A belt drive under a simulator's motor needs closing from below, so that fingers and cloth stay out, and the closure must come off with the machine assembled. Taking the driven screw's axis as zero and the housing's underside as the datum plane, the motor's pulley turns at 90 mm, adjustable by 2 mm each way, measures 42 mm across and reaches 29 mm below that plane; the belts run from it toward zero, where a deeper part of the housing begins at 38 mm; it reaches 28 mm below the plane and stands on a foot 12 mm thick that ends at 37.5 mm. The opening is 84 mm wide and ends at 138 mm, the underside is 96 mm wide and ends at 148 mm with two M4 threads at 143 mm, 30 mm either side of the middle, and 120 are needed a year.

The cover carries no load but has a deep hood on a flat plate. At 120 a year it is sintered from PA12 powder, which makes that shape without a mould.

The plate is 2.5 mm thick and as wide as the housing. It closes the opening and starts at 38.4 mm, which leaves 0.4 mm to the housing's deeper part. The hood is 48 mm wide and 31 mm deep inside. That gives 3 mm beside the 42 mm pulley and about 2 mm under its screw.

The hood's round end is centred on 92 mm, the pulley's outermost position, so the 3 mm remains after the belts are tensioned. Toward the driven screw the hood is open, because the belts pass there into the housing. The lowest 3 mm of its mouth lie below the housing and are closed by the foot, 0.9 mm away.

Two 4.5 mm holes lie at the outer end, where a driver reaches them from below. Alone they leave the end at the belts free, 105 mm away: a pull of 10 N there bends the 24.5 mm of flat plate between hood and screws (PA12, 1700 N/mm²) by about 0.11 rad and opens a gap of about 10 mm, which lets a fingertip in. So two M3 screws hold that end as well, through 3.4 mm holes at 43 mm, 44 mm either side of the middle. The same pull then bends only the 17.5 mm of plate between the hood and each screw, by about 0.4 mm if 10 mm of the plate's width bears it. A slim driver reaches these screws from below too, as their axes lie 5 mm from the housing's deeper part. The housing needs threads to match: its designer is asked for two M3, 8 mm deep, in the corners of its wall.

The part in CadQuery (millimetres):

```python
"""Belt cover. Hangs under the motor on four screws, at z = 0, and comes off with the machine assembled."""

import cadquery as cq

CLEAR = {3: 3.4, 4: 4.5, 5: 5.5, 6: 6.6, 8: 9, 10: 11}
HOUSING_STEP_Y = 38
HOUSING = [(-48, -38, 8), (48, -38, 8), (48, 148, 8), (-48, 148, 8)]
COVER_T, COVER_ROOM, COVER_PLAY, COVER_SCREWS = 2.5, (48, 31), 0.4, [(-30, 143), (30, 143)]
BELT_END_SCREWS = [(-44, 43), (44, 43)]  # M3, into the corners of the housing's wall; they keep the end at the belts shut
BELT_CENTRES = 90
TENSION_TRAVEL = 4

(w, depth), start, end = COVER_ROOM, HOUSING_STEP_Y + COVER_PLAY, BELT_CENTRES + TENSION_TRAVEL / 2


def block(half, back, height):
    """A block from the cover's open end to y = back, hanging down from z = 0."""
    return (
        cq.Workplane("XY", origin=(0, (start + back) / 2, 0))
        .rect(2 * half, back - start)
        .extrude(-height)
    )


def hood(half, height):
    return block(half, end + half, height).edges("|Z and >Y").fillet(half - 0.1)


half_width, back, corner = HOUSING[2]
plate = (
    block(half_width, back, COVER_T)
    .edges("|Z and >Y").fillet(corner)
    .edges("|Z and <Y").fillet(1)
)

result = (
    plate
    .union(hood(w / 2 + COVER_T, depth + COVER_T))
    .cut(hood(w / 2, depth))
    .copyWorkplane(cq.Workplane("XY"))
    .pushPoints(COVER_SCREWS).hole(CLEAR[4], COVER_T)
    .copyWorkplane(cq.Workplane("XY"))
    .pushPoints(BELT_END_SCREWS).hole(CLEAR[3], COVER_T)
)
```
